A wafer robot's lift gathers on this part (200 a year; 200 N at the nut, 16 N m tilting), inside radius 75 and x 62, mm from the shoulder axis. It rides up and down past a fixed 35 mm motor (33, 41.9), with rail carriages behind it at x -40.5, and a 12 mm bumper stops its top at -31, 38. From below come a back plate (M4 at x -36, y 0 and ±23, 3 mm dowels ±8), a nut (24 mm, four M4, radius 16 round -8, 51), M4 standoffs (38, -8; -25, 27), a flanged 32 × 7 bearing on the axis, a 22 mm eccentric sleeve (-14.5, -52.1) holding two 5 mm wide bearings, to be turned and locked, and a 26 mm motor (21.4, -47.3; M2.5 at radius 10.2), sliding 2 mm, its 16 mm shaft driving a 10 mm belt centred 18.5 above the underside. A 64 mm column stands on top (six M3, radius 28.75), and a 4 mm pin at radius 21.75, on a 61 mm pulley that turns 1.5 mm below, sweeps 5 mm into the underside from 12° to 168°, between 10 × 6 buffers.

The column, bearing and sleeve must stand square and at exact centres, so all three seats are bored in one aluminium plate. Its 12 mm comes from the sleeve's two 5 mm bearings, not from stress: 16 N m on a section 111 mm wide is about 6 MPa.

The column sits in a recess 2 mm deep, right over the bearing. The motor is let 5 mm into the underside, because its 16 mm shaft would otherwise end below the belt's middle. Its screws lie beside that belt, which passes 1.5 mm over the deck, and their heads clear it by 2.8 mm in plan. They are sunk 3 mm, which leaves 4 mm of deck under them, so that M2.5 × 8 screws reach 4 mm into the motor. Slots give the 2 mm of belt travel, and an M4 thread from the edge locks the sleeve.

A curved way 6 mm wide and 6 mm deep, with a round buffer seat at each end, takes the pin. The outline runs round these places with 7 mm corners and stays inside the frame.

The model, in CadQuery:

```python
"""Lift deck."""

import math
import cadquery as cq

FOLD_STOP = 78
SLIP = 0.03
LEAD = 0.4
TIGHT = 0.01  # interference of the pressed bearing ring (ISO 286 M7)
CLEAR = {2: 2.4, 2.5: 2.9, 3: 3.4, 4: 4.5, 6: 6.6}  # ISO 273 medium
COUNTERBORE = {2: 4.2, 2.5: 5, 3: 6, 4: 8, 6: 14}
DOWEL_PLAY = 0.02  # holes that slip over a pair of dowels are reamed so much over size
F6804_OD, F6804_FLANGE, F6804_FLANGE_T = 32, 35, 1.5
R_SPAN = 54.1
R_MOTOR_SPAN = 35.7
GEAR_PLATE_T = 12
ADJUST = 2
SMALL_MOTOR_D = 26
SMALL_MOTOR_SCREW, SMALL_MOTOR_SCREW_R = 2.5, 10.2
SMALL_MOTOR_SCREWS, SMALL_MOTOR_FIRST = 2, 90
MOTOR_PILOT_D = 13
SPINE_X = -53
RAIL_Y = 23
CARRIAGE_H = 13
SCREW_AT = (-8, 51)
NUT_D = 24
NUT_SCREW_R = 16
BACK_X = SPINE_X + CARRIAGE_H
BACK_T = 8
BACK_DOWEL_Y = 8
DECK_RECESS = 2
R_MOTOR_RECESS = 5
R_MOTOR_SINK = 3
DECK_OUTLINE = ((-39.5, -43), (-26, -66), (29, -66), (39, -54), (44, -12), (44, 8.5), (13, 33), (13, 66), (-26, 66), (-39.5, 43))
R_COUNTER_ANGLE, R_MOTOR_WAY = 255, 8
QUILL_R = 11
QUILL_THROW = 0.5
COLUMN_R = 32
COLUMN_SCREW_R = 28.75
R_PIN_R = 21.75
R_SLOT_W = 6
R_BUFFER = (10, 6)
R_BUFFER_R = 23.75
R_BUFFER_ANGLE = FOLD_STOP + 17
SWIVEL_POSTS = ((38, -8), (-25, 27))


def polar(r, angle):
    return r * math.cos(math.radians(angle)), r * math.sin(math.radians(angle))


def circle_of(r, count, start=0):
    return [polar(r, start + 360 * k / count) for k in range(count)]


def both_sides(x, y):
    return [(x, y), (x, -y)]


R_COUNTER = cq.Vector(*polar(R_SPAN, R_COUNTER_ANGLE))
QUILL = R_COUNTER + cq.Vector(*polar(-QUILL_THROW, R_COUNTER_ANGLE + 90))
R_MOTOR = cq.Plane(
    origin=R_COUNTER + cq.Vector(*polar(R_MOTOR_SPAN, R_MOTOR_WAY)),
    xDir=(*polar(1, R_MOTOR_WAY), 0),
    normal=(0, 0, 1),
)
DECK_SCREWS = [(BACK_X + BACK_T / 2, y) for y in (-RAIL_Y, 0, RAIL_Y)]
DECK_DOWELS = both_sides(BACK_X + BACK_T / 2, BACK_DOWEL_Y)
NUT_SCREWS = [(SCREW_AT[0] + x, SCREW_AT[1] + y) for x, y in circle_of(NUT_SCREW_R, 4, 45)]
COLUMN_SCREWS = circle_of(COLUMN_SCREW_R, 6, 30)
R_BUFFERS = [polar(R_BUFFER_R, 90 + s * R_BUFFER_ANGLE) for s in (-1, 1)]
MOTOR_SCREWS = circle_of(SMALL_MOTOR_SCREW_R, SMALL_MOTOR_SCREWS, SMALL_MOTOR_FIRST)

deck = (
    cq.Workplane("XY")
    .polyline(DECK_OUTLINE)
    .close()
    .extrude(GEAR_PLATE_T)
    .edges("|Z")
    .fillet(7)
)

# quill
deck = (
    deck.faces(">Z")
    .workplane(origin=(0, 0, 0))
    .pushPoints([(QUILL.x, QUILL.y)])
    .hole(2 * QUILL_R)
    .edges(cq.selectors.NearestToPointSelector((QUILL.x, QUILL.y, GEAR_PLATE_T)))
    .chamfer(LEAD)
)

# quill screw
(x0, y0), (x1, y1) = DECK_OUTLINE[:2]  # the deck's edge through which the quill is clamped
clamp = cq.Plane(origin=(QUILL.x, QUILL.y, GEAR_PLATE_T / 2), xDir=(0, 0, -1), normal=(y1 - y0, x0 - x1, 0))
deck = deck.cut(cq.Workplane(clamp).circle(4 / 2).extrude(2 * QUILL_R))

# slots in which the motor slides to tighten its belt
motor = cq.Workplane(R_MOTOR)
pilot_d = MOTOR_PILOT_D + 0.2
screw_d = SMALL_MOTOR_SCREW + 0.6
recess_d = SMALL_MOTOR_D + 1
seat_d = COUNTERBORE[SMALL_MOTOR_SCREW]
deck = (
    deck.cut(motor.slot2D(ADJUST + pilot_d, pilot_d).extrude(GEAR_PLATE_T))
    .cut(motor.pushPoints(MOTOR_SCREWS).slot2D(ADJUST + screw_d, screw_d).extrude(GEAR_PLATE_T))
    .cut(motor.slot2D(ADJUST + recess_d, recess_d).extrude(R_MOTOR_RECESS))
)

# sunk seats for the motor's M2.5 x 8 screws
seats = (
    motor.workplane(offset=GEAR_PLATE_T - R_MOTOR_SINK)
    .pushPoints(MOTOR_SCREWS)
    .slot2D(ADJUST + seat_d, seat_d)
    .extrude(R_MOTOR_SINK)
)
deck = deck.cut(seats)

# way of the R pulley's stop pin, with a buffer's seat at each end
inner, outer = R_PIN_R - R_SLOT_W / 2, R_PIN_R + R_SLOT_W / 2
way = (
    cq.Workplane("XY")
    .moveTo(outer, 0)
    .threePointArc((0, outer), (-outer, 0))
    .threePointArc((-R_PIN_R, -R_SLOT_W / 2), (-inner, 0))
    .threePointArc((0, inner), (inner, 0))
    .threePointArc((R_PIN_R, -R_SLOT_W / 2), (outer, 0))
    .close()
    .extrude(R_BUFFER[1])
)
buffers = cq.Workplane("XY").pushPoints(R_BUFFERS).circle(R_BUFFER[0] / 2).extrude(R_BUFFER[1])
deck = deck.cut(way.union(buffers))

# column seat, shaft bearing and shaft bearing flange
seat_r = COLUMN_R + SLIP / 2
bearing_r = (F6804_OD - TIGHT) / 2
flange_r = (F6804_FLANGE + 0.5) / 2
floor = GEAR_PLATE_T - DECK_RECESS
bore = (
    cq.Workplane("XZ")
    .polyline([
        (0, 0),
        (flange_r, 0),
        (flange_r, F6804_FLANGE_T),
        (bearing_r, F6804_FLANGE_T),
        (bearing_r, floor - LEAD),
        (bearing_r + LEAD, floor),
        (seat_r, floor),
        (seat_r, GEAR_PLATE_T - LEAD),
        (seat_r + LEAD, GEAR_PLATE_T),
        (0, GEAR_PLATE_T),
    ])
    .close()
    .revolve(360, (0, 0, 0), (0, 1, 0))
)
deck = deck.cut(bore)

# ball nut, nut screws, back plate, dowels and standoffs
for d, places in (
    (NUT_D + 0.5, [SCREW_AT]),
    (CLEAR[4], NUT_SCREWS + DECK_SCREWS),
    (3 + DOWEL_PLAY, DECK_DOWELS),
    (4, SWIVEL_POSTS),
):
    deck = deck.faces(">Z").workplane(origin=(0, 0, 0)).pushPoints(places).hole(d)

# column
deck = (
    deck.faces("<Z")
    .workplane(origin=(0, 0, 0))
    .pushPoints(COLUMN_SCREWS)
    .cboreHole(CLEAR[3], COUNTERBORE[3], 4)
)

result = deck
```
